- Job: the fixed inner length of a farm drone's rear arm, between the body and the folding joint.
- Datum: the inner end of the body's socket, x outward along the arm.
- Socket and clamp collar: bored 51.0 mm, x = 0 to 133. Two M5 dog screws enter at x = 36, from above and below, and set the arm's roll and depth.
- Hinge fork: bored 51.0 mm from x = 250 to a shoulder at x = 315. One M5 dog screw enters from the side at x = 272, on the left of one arm and the right of the other.
- Inside run a 17 mm cable bundle on the axis and an 8 mm hose centred 16 mm below it.
- Load: 440 N upward at x = 870.
- Outdoors, wet, with fertiliser dust.
- 8,000 a year.

The worst section is at the collar's outer end: 440 N × (870 − 133) mm = 324 N m. The seats fix the outside at 50.8 mm stock, which leaves 0.1 mm a side for adhesive in the fork and for the collar to close. With a 2 mm wall the section modulus is 3,600 mm³ and the stress 90 MPa. In 7075-T6, with a yield near 500 MPa, that leaves room for fatigue and hard landings. The 46.8 mm bore passes the cables and the hose.

The tube is sawn to 313 mm, which leaves 2 mm free at the socket's inner end and reaches the fork's shoulder. It is drilled in a jig and anodised. The dog holes are 5.1 mm, close on M5, because they set the arm's position. The fork's hole is drilled on both sides, so one tube serves the left and the right arm.

CAD program (build123d, mm):

```python
"""Rear inner tube. x runs outward and z up, from an origin on the rotor's axis, 870 outward of the socket's inner end: the brief's x is this x + 870."""

from build123d import *

TUBE_D, TUBE_WALL = 50.8, 2
ARM_ROOT = -870
ROOT_DOG, DOG_HOLE = 36, 5.1  # two screws in the body's socket, from above and below, set the roll and depth of each arm
FOLD_AT = {"rear": -536, "front": -509}
FORK_MOUTH = -14
TUBE_STOP = 5


def disc(d, at=(0, 0)):
    with BuildSketch() as sketch:
        with Locations(at):
            Circle(d / 2)
    return sketch.face()


def prism(face, z0, z1, draft=0, plane=Plane.XY):
    """The face at z0 drawn to z1, narrowing by the draft on its way."""
    solid = Solid.extrude_taper(face, (0, 0, abs(z1 - z0)), draft) if draft else Solid.extrude(face, (0, 0, abs(z1 - z0)))
    if z1 < z0:
        solid = solid.mirror(Plane.XY)
    return solid.moved(plane.location * Location((0, 0, z0)))


def pad(face, z0, z1, draft=0, plane=Plane.XY):
    add(prism(face, z0, z1, draft, plane))


def pocket(face, z0, z1, draft=0, plane=Plane.XY):
    add(prism(face, z0, z1, draft, plane), mode=Mode.SUBTRACT)


def drilled(jig):
    """Holes made after forming: (mouth, direction, diameter, depth, "tap", "fine tap", "ream", "blind" or "")."""
    add([Solid.make_cylinder(d / 2, depth, Plane(at, z_dir=along)) for at, along, d, depth, _ in jig], mode=Mode.SUBTRACT)


ALONG_X = Plane.YZ  # sketches in (y, z), heights in x


def inner_tube_span(end):
    return ARM_ROOT + 2, FOLD_AT[end] + FORK_MOUTH - TUBE_STOP


FORK_DOG = -62


def inner_tube_jig(end):
    return [hole for s in (-1, 1) for hole in (((FOLD_AT[end] + FORK_DOG, s * TUBE_D / 2, 0), (0, -s, 0), DOG_HOLE, 3, ""), ((ARM_ROOT + ROOT_DOG, 0, s * TUBE_D / 2), (0, 0, -s), DOG_HOLE, 3, ""))]


ends = inner_tube_span("rear")
jig = inner_tube_jig("rear")

with BuildPart() as tube:
    pad(disc(TUBE_D), *ends, plane=ALONG_X)
    pocket(disc(TUBE_D - 2 * TUBE_WALL), *ends, plane=ALONG_X)
    drilled(jig)

result = tube.part
```
